Behind the motor of each pan and tilt joint on a camera head, a bracket must hold an encoder's read head and a slip ring on the joint's axis. It stands on the housing's back face, which has M4 threads 50 mm to either side of the axis. It reaches over a brake, 66 mm in diameter and 20 mm high, and the rotor parts behind that. The read head is a 62 mm ring with two M3 threads 54 mm apart, and its seat is 40 mm from the housing. The slip ring, 90 mm across and 0.3 kg, goes on the other side with three M3 screws on a 35 mm circle, and its 17 mm rotor comes through the middle. It stands on a boss 42 mm across and 4 mm high, which leaves room for the heads of the read head's screws. Motor leads leave the housing 37 mm from the axis, at right angles to the M4 threads. A cover with a 118 mm bore goes over it all, onto the same back face. Twelve a year.

The load is only 0.3 kg, but the read head must not shake, so stiffness in a thin section matters more than strength. I choose 2 mm DC01 steel, laser cut, folded four times into a hat and zinc plated. Steel is three times as stiff as aluminium of the same thickness.

The hat is 76 mm wide inside, which clears the brake by 5 mm at each side. Its top lies 40 mm from the housing, with the read head on the inner face and the slip ring on the outer. Both are then placed by the same sheet, and a 22 mm hole passes the rotor.

The strip is 44 mm wide, so it ends 22 mm from the axis and leaves the motor leads free at 37 mm. The feet reach out to 56 mm for the M4 screws, and their corners are cut off by 10 mm to clear the cover.

CAD program (build123d, mm):

```python
"""Joint bridge. The housing's back face lies at z = -72, and the hat stands out from it toward -z."""

import math
from build123d import *

X, Y, Z = Vector(1, 0, 0), Vector(0, 1, 0), Vector(0, 0, 1)
SIDES = (1, -1)
BELOW = (Align.CENTER, Align.CENTER, Align.MAX)
CLEAR = {3: 3.4, 4: 4.5, 5: 5.5, 6: 6.6, 8: 9, 10: 11, 12: 13.5}  # ISO 273 medium


def sin(degrees):
    return math.sin(math.radians(degrees))


def cos(degrees):
    return math.cos(math.radians(degrees))


def spot(x, y, z, normal=Z, along=None):
    """A place whose own z is the normal of the face that it lies on."""
    return Location(Plane((x, y, z), x_dir=along or (Y if abs(Vector(normal).X) > 0.9 else X), z_dir=normal))


def grid(dx, dy, z=0, normal=Z, x=0, y=0):
    """The corners of a rectangle about (x, y)."""
    return [spot(x + a, y + b, z, normal) for a in sorted({-dx / 2, dx / 2}) for b in sorted({-dy / 2, dy / 2})]


def ring(circle, count, z=0, normal=Z, start=0):
    """A bolt circle about the z axis."""
    return [spot(circle / 2 * cos(start + 360 * k / count), circle / 2 * sin(start + 360 * k / count), z, normal) for k in range(count)]


def lifted(places, by):
    """The same places, moved along their own normals."""
    return [at * Pos(0, 0, by) for at in places]


def side_plane(y):
    """Sketch plane with x forward and z up, whose normal is -y."""
    return Plane.XZ.offset(-y)


def drill(places, d, depth):
    with Locations(*places):
        Cylinder(d / 2, depth, align=BELOW, mode=Mode.SUBTRACT)


def shape(points, radius=0):
    """A polygon with round corners; a third number gives a corner a radius of its own."""
    area = sum(a[0] * b[1] - b[0] * a[1] for a, b in zip(points, [*points[1:], points[0]]))
    with BuildSketch() as face:
        Polygon(*[p[:2] for p in (points if area > 0 else points[::-1])], align=None)
        for x, y, *own in points:
            if r := own[0] if own else radius:
                fillet(face.vertices().sort_by_distance((x, y, 0))[0], r)
    return face.sketch


def prism(plane, points, amount, radius=0, mode=Mode.ADD):
    """That polygon, laid on a plane and extruded along the plane's normal."""
    extrude(plane * shape(points, radius), amount=amount, dir=plane.z_dir, mode=mode)


def mirrored(half):
    """An outline from its half at +x."""
    return [*half, *[(-p[0], *p[1:]) for p in reversed(half)]]


def strip(plane, path, t, width, radius=None):
    """A bent strip of even width: path is one of its faces, here the hat's inside, and keeps the metal on its left."""
    radius, outer, inner = radius or t, [], []
    ways = [(Vector(*b) - Vector(*a)).normalized() for a, b in zip(path, path[1:])]
    for point, before, after in zip(path, [ways[0], *ways], [*ways, ways[-1]]):
        left, turn = Z.cross(before + after).normalized(), before.cross(after).Z
        inside = Vector(*point) + left * (t / left.dot(Z.cross(before)))
        outer.append((*point, 0 if abs(turn) < 1e-6 else radius + t * (turn > 0)))
        inner.append((inside.X, inside.Y, 0 if abs(turn) < 1e-6 else radius + t * (turn < 0)))
    prism(plane, outer + inner[::-1], width)


MODULE_BACK = -72
BRIDGE_TOP = -112
BRIDGE_SCREWS = grid(100, 0, MODULE_BACK, -Z)
ENCODER_SCREWS, CAPSULE_SCREWS = grid(54, 0, BRIDGE_TOP, -Z), ring(35, 3, BRIDGE_TOP, Z, 30)

half = [(56, MODULE_BACK), (38, MODULE_BACK), (38, BRIDGE_TOP)]
with BuildPart() as bridge:
    strip(side_plane(22), mirrored(half), 2, 44)
    for s in SIDES:
        chamfer(bridge.edges().filter_by(Axis.Z).group_by(Axis.X)[-(s > 0)], 10)
    drill(lifted(BRIDGE_SCREWS, 2), CLEAR[4], 2)
    drill(lifted(ENCODER_SCREWS, 2), CLEAR[3], 2)
    drill(CAPSULE_SCREWS, CLEAR[3], 2)
    drill([Pos(0, 0, BRIDGE_TOP)], 22, 2)

result = bridge.part
```
